- Side wall of a robot's torso; one shape serves left and right, eight a year.
- Datum (y, z): y back from the shoulder axis, z up from the waist axis.
- Shoulder drive: axis (0, 157). Its raised middle, 23 mm high, runs from y -12 to 32.3; M2.5 threads at y -5.5 and 28.5, z 142 and 172.
- M2.5 screws: floor (-25, 41.5), (-7, 41.5); front straps (-31, 52.5), (-31, 144); deck (-32, 171), (-22, 171), (47, 171); back (46, 66), (46, 154).
- M3 screws: circuit board (-22 and 32, 62 and 130); computer (35, 46 and 140).
- Sensor nuts, 4.2 mm: (-28.5, 73 and 105). Lead grommet, 7 mm: (-30, 120).
- Guard bars, 9 mm: (-24, 155), (45, 136), (45, 52). In a fall one presses with up to 890 N, in the wall's plane.
- Cables cross the rear edge between z 80 and 115.
- Room: y -40 to 60, z 30 to 178.

All the neighbours meet this wall on its faces and the fall load lies in its plane, so a flat plate is enough: 2 mm 5052-H32, laser-cut, 94 x 145.5 mm. Without folds, the same piece serves either side.

The bar holes are 9.3 mm. At 890 N the sheet bears 890 / (9 x 2) = 49 MPa, well within its strength. The rear edge stands at y 56 behind the two rear bars, which leaves over 6 mm of metal behind each hole.

Between them the edge steps in to y 38, and the cables cross in that bay. A 42 x 82 mm window lightens the middle and leaves 12 mm at the bay and 22 mm in front.

The shoulder drive's raised middle sits in a close window, so its flanges lie flat on the plate. Screw holes are 2.7 and 3.2 mm. The lower rear corner slopes up from the floor.

CAD program (CadQuery, mm):

```python
"""Upright. A side of the torso, lying flat: x runs backward and y upward."""

import cadquery as cq


class Servo:
    def __init__(self, nose, row, side_holes, tail):
        self.nose = nose  # from the axis to the near end
        self.row = row  # from the middle to each row of flange holes
        self.side_holes = side_holes  # along the rows, from the axis toward the nose
        self.tail = tail  # from the axis to the end holes

    @property
    def wall(self):
        return self.row - LUG

    def side(self, *which):
        return [(x * self.row, self.side_holes[k]) for k in which for x in (-1, 1)]


SMALL = Servo(nose=12, row=15, side_holes=(5.5, -11.5, -28.5), tail=35.8)  # RX-28 case and horn
SHEET = 2
CLEAR = {2: 2.2, 2.5: 2.7, 3: 3.2}
CLINCH_HOLE = 4.2  # for M2.5 self-clinching nuts
LUG = 3
WAIST_Y = -16
WAIST_REACH = 26.5
TORSO_FRONT = -38
UPRIGHT_TOP = 176
FLOOR_H = WAIST_REACH + 2 * SHEET
FLOOR_WING = 14
SHELF_SCREW_H = 41.5
SHELF_SCREW_Y = (WAIST_Y - 9, WAIST_Y + 9)
STRAP_H = (52.5, 144)
STRAP_SCREW_Y = -31
SHOULDER_H = 157
DECK_SCREW_H, DECK_SCREW_Y = 171, (-32, -22, 47)
BACK_SCREW_Y = 46
BACK_SCREW_H = (66, 154)
CARD_Y = 5
CARD_H = 96
CARD_HOLES = [(x, y) for x in (-27, 27) for y in (-34, 34)]
PC_Y = 2
PC_H = 93
PC_HOLES = [(PC_Y + y, PC_H + h) for y in (33, -33) for h in (-47, 47)]  # Pico-ITX, 66 x 94
PC_POSTS = PC_HOLES[:2]  # only the computer's two rear holes are screwed to the wall
IMU_Y = -28.5
IMU_H = 89
IMU_PITCH = 32
IMU_WAY = (-30, 120)
GROMMET_HOLE = 7
BARS = [(-24, 155), (45, 136), (45, 52)]
BAR_D = 9
BAR_PLAY = 0.3
BAR_EAR = 56


def panel(x0, x1, y0, y1, radius):
    return (
        cq.Workplane("XY", origin=(x0, y0, 0))
        .box(x1 - x0, y1 - y0, SHEET, centered=False)
        .edges("|Z")
        .fillet(radius)
    )


def outline(*corners):
    """A polygonal plate through corners (x, y, radius)."""
    plate = cq.Workplane("XY").polyline([corner[:2] for corner in corners]).close().extrude(SHEET)
    for x, y, radius in corners:
        plate = plate.edges("|Z").edges(cq.selectors.NearestToPointSelector((x, y, SHEET / 2))).fillet(radius)
    return plate


def holes(points, diameter):
    return cq.Workplane("XY").pushPoints(points).circle(diameter / 2).extrude(SHEET)


def servo_window(servo):
    """Room for the raised middle of a servo whose tail points to +y."""
    return panel(-servo.wall + 0.2, servo.wall - 0.2, -servo.nose - 0.3, servo.tail - LUG - 0.2, 1)


IMU_HOLES = [(IMU_Y, IMU_H + k * IMU_PITCH / 2) for k in (-1, 1)]
CARD_POSTS = [(CARD_Y + y, CARD_H + h) for y, h in CARD_HOLES]

shoulder = [(-y, SHOULDER_H + x) for x, y in SMALL.side(0, 2)]
frame = [(y, SHELF_SCREW_H) for y in SHELF_SCREW_Y] + [(y, DECK_SCREW_H) for y in DECK_SCREW_Y] + [(STRAP_SCREW_Y, h) for h in STRAP_H] + [(BACK_SCREW_Y, h) for h in BACK_SCREW_H]

side = outline((TORSO_FRONT, FLOOR_H, 4), (WAIST_Y + FLOOR_WING, FLOOR_H, 10), (BAR_EAR, 44, 8), (BAR_EAR, 70, 5), (38, 75, 4), (38, 120, 4), (BAR_EAR, 127, 5),
               (BAR_EAR, UPRIGHT_TOP, 4), (TORSO_FRONT, UPRIGHT_TOP, 2))  # cables cross in the bay of the rear edge
upright = (
    side
    .cut(servo_window(SMALL).rotate((0, 0, 0), (0, 0, 1), -90).translate((0, SHOULDER_H, 0)))
    .cut(panel(-16, 26, 50, 132, 8))  # lightening window
    .cut(holes(shoulder + frame, CLEAR[2.5]))
    .cut(holes(CARD_POSTS + PC_POSTS, CLEAR[3]))  # on the left, a driver reaches the computer through its two
    .cut(holes(BARS, BAR_D + BAR_PLAY))
    .cut(holes(IMU_HOLES, CLINCH_HOLE))
    .cut(holes([IMU_WAY], GROMMET_HOLE))  # for the inertial module's lead
)

result = upright
```
